- Job: be the first thing on a pool-cleaning robot to touch the pool wall, at either end.
- Seat: a flat pad on the end wall, 44 mm wide and 18 mm high. This pad's centre is the datum.
- Two bosses stand out 10 mm from the pad, 10 mm to each side of centre. They are 6.6 mm across and take 2.9 mm thread-forming screws from outside.
- The robot's corners reach 10 mm ahead of the pad, 76 mm to each side, and its wheels 12 mm, further out. Neither may touch a flat wall first.
- Height is limited to 10 mm above and below centre.
- Knock: 12 kg at 0.3 m/s, about 0.5 J, at every reversal.
- Chlorinated water, sun, vinyl pool liners that must not be cut.
- 40,000 a year.

The wheels reach 12 mm out, so a 21 mm deep bumper touches a flat wall with about 9 mm to spare. Its plan is half an ellipse, 44 mm wide, and the edges are rounded by 3.2 mm to spare the liner.

It is moulded in PVC, which stands chlorine, and hollowed from the back to a 2.6 mm wall. Solid, a block this deep would sink in as it cools.

Inside, two columns come down onto the tray's bosses, so a knock passes straight into them as well as through the rim. Each screw head sits in a 6.4 mm well, on 2.5 mm of plastic and well behind the front. A 9.5 mm screw then has 7 mm of thread in its boss. Between the wells the front is smooth and keeps its full 2.6 mm. Two shallow grooves, to set off a rib down the middle, would fail the liner: their edges would be square, and the rib's would lie only 0.1 mm behind the foremost point, where they can cut vinyl. They would also thin the front from 2.6 to 1.4 mm just where the knock lands.

The model, in CadQuery:

```python
"""Bumper."""

import math
import cadquery as cq

DRAFT = math.tan(math.radians(1))
SLIM_DRAFT = math.tan(math.radians(0.6))  # on ribs and in bores
SIDES = (1, -1)
BUMPER_L = 21
BUMPER_W = 44
BUMPER_H = 18
BUMPER_SCREW_Y = 10
BUMPER_BOSS = 10


def post(x, y, z0, z1, d, draft=SLIM_DRAFT):
    """A round post or core pin of diameter d at z0, narrowing toward z1."""
    height = abs(z1 - z0)
    cone = cq.Solid.makeCone(
        d / 2, d / 2 - draft * height, height, cq.Vector(x, y, z0), cq.Vector(0, 0, z1 - z0)
    )
    return cq.Workplane(obj=cone)


def along_x(points, x0, x1):
    """A section (y, z), drawn out from x0 to x1."""
    return cq.Workplane("YZ", origin=(x0, 0, 0)).polyline(points).close().extrude(x1 - x0)


def bumper_body(wall):
    """A half-round block along z, with y up."""
    half = BUMPER_H / 2 - wall
    front, back = (
        cq.Workplane("XZ").ellipse(BUMPER_W / 2 - wall, BUMPER_L - wall).extrude(side * half)
        for side in SIDES
    )
    body = front.union(back).faces("<Y or >Y").edges().fillet(3.2 - wall)
    sides = [(s * (half - 0.1 - DRAFT * z), z) for s, z in ((-1, -wall), (1, -wall), (1, 25), (-1, 25))]
    return body.intersect(along_x(sides, -30, 30))


def bumper_room():
    room = bumper_body(2.6)
    for side in SIDES:
        room = room.cut(post(side * BUMPER_SCREW_Y, 0, 24, BUMPER_BOSS, 10.2))
    return room


bumper = bumper_body(0).cut(bumper_room())
for side in SIDES:
    bumper = bumper.cut(post(side * BUMPER_SCREW_Y, 0, 24, BUMPER_BOSS + 2.5, 6.4))
screws = (
    cq.Workplane("XY", origin=(0, 0, BUMPER_BOSS - 4))
    .pushPoints([(side * BUMPER_SCREW_Y, 0) for side in SIDES])
    .circle(1.6)
    .extrude(8)
)

result = bumper.cut(screws)
```
